On the front wall of a gearbox, a hand lever selects a machine's feed, and this hub joins the lever's stem to the shaft that it turns. With the wall face and the shaft's axis as datum, the 20 mm shaft stands 16 mm out of the wall. A 6 mm stop pin stands 6 mm proud at 19 mm radius, on the stem's side and in line with it at mid-swing, and must limit the swing to 40 degrees each way. The stem is 12 mm thick and leans 12 degrees away from the wall; its axis passes 29 mm out at 17 mm radius. The hand pulls with about 30 N at 139 mm radius. A marking plate leaves 51 mm radius free. Oily hands use it daily; build 60 a year.

The hand's torque is 30 x 0.139 = 4.2 N m, which puts 220 N on the stop pin. Plain C45, turned to a 56 x 44 mm round, carries that easily and stays well inside the marking plate.

The stop is cut into the back, where chips can't lodge: an arc groove 6.2 mm wide and 7 mm deep at 19 mm radius, whose ends lie 40 degrees either side. It leaves 5.9 mm of steel toward the bore and at least 3.9 mm toward the chamfered outside.

The 20 mm bore is blind at 17 mm, so the front stays closed. A 6 mm cross hole, 8 mm from the back, takes a pin through hub and shaft, clear of the groove's ends.

The stem's hole is reamed at its 12 degree lean and is also blind. Edges are chamfered 2 mm for the hand.

The part in build123d (millimetres):

```python
"""Feed lever hub."""

from math import cos, radians, sin
from build123d import *

PX, PY, PZ = Vector(1, 0, 0), Vector(0, 1, 0), Vector(0, 0, 1)
CUT = Mode.SUBTRACT
LEVER_SWING = 40
HUB_SEAT = 17


def along(point, axis, x_way=None):
    """A place whose z lies along the axis and whose x points to x_way."""
    return Location(Plane(point, x_way or (PY if abs(axis.X) > 0.9 else PX), axis))


LEVER_PIN, HUB_PIN = Pos(19, 0, -10), along((0, -25, 8), PY)
STEM_SEAT = along((17, 0, 29), Vector(cos(radians(12)), 0, sin(radians(12))))
STEM_D = 12
STEM_ROOT = -3


def across(axis, at):
    """The sketch plane square to an axis. Its coordinates are the other two of x, y, z, in that order."""
    return {"x": Plane.YZ.offset(at), "y": Plane.XZ.offset(-at), "z": Plane.XY.offset(at)}[axis]


def pull(sketch, axis, span, mode):
    way = {"x": PX, "y": PY, "z": PZ}[axis]
    add(extrude(sketch, max(span) - min(span), dir=way, mode=Mode.PRIVATE), mode=mode)


def boss(axis, spots, d, span, mode=Mode.ADD):
    """Round bosses at one centre or a list of them."""
    with BuildSketch(across(axis, min(span))) as section:
        with Locations(*(spots if isinstance(spots, list) else [spots])):
            Circle(d / 2)
    pull(section.sketch, axis, span, mode)


def bore(axis, spots, d, span):
    boss(axis, spots, d, span, CUT)


def revolved(profile, mode=Mode.ADD):
    """A profile of (radius, z) turned about z."""
    with BuildSketch(Plane.XZ) as section:
        Polygon(*profile, align=None)
    add(revolve(section.sketch, Axis.Z, mode=Mode.PRIVATE), mode=mode)


def turned(start, *steps, hole=0, edge=1, mouth=0):
    """A stepped round along z from start; each step is (diameter, the z where it ends). Both ends are chamfered: edge outside, mouth in the hole."""
    outside, z = [], start
    for d, to in steps:
        outside += [(d / 2, z), (d / 2, to)]
        z = to
    if edge:
        (r0, z0), (r1, z1) = outside[0], outside[-1]
        outside = [(r0 - edge, z0), (r0, z0 + edge), *outside[1:-1], (r1, z1 - edge), (r1 - edge, z1)]
    inside = [(hole / 2, z - mouth), (hole / 2, start + mouth)] if mouth else []
    revolved([(hole / 2 + mouth, start), *outside, (hole / 2 + mouth, z), *inside])


def drills(places, d, span):
    return [place * Solid.make_cylinder(d / 2, span[1] - span[0], across("z", span[0])) for place in places]


def drilled(places, d, span):
    add(drills(places, d, span), mode=CUT)


def stop_groove(r, width, angles, span):
    """An arc whose ends meet a stop pin."""
    with BuildSketch(across("z", min(span))) as arc:
        SlotArc(Edge.make_circle(r, start_angle=angles[0], end_angle=angles[1]), width)
    pull(arc.sketch, "z", span, CUT)


def lever_seats():
    """The reamed hole for the stem, and the arc in the hub's back whose ends meet the stop pin."""
    drilled([STEM_SEAT], STEM_D, (STEM_ROOT - 1, 40))
    stop_groove(LEVER_PIN.position.X, 6.2, (-LEVER_SWING, LEVER_SWING), (0, 7))


with BuildPart() as hub:
    turned(0, (56, 44), edge=2)
    bore("z", (0, 0), 20, (0, HUB_SEAT))
    drilled([HUB_PIN], 6, (-5, 55))
    lever_seats()

result = hub.part
```
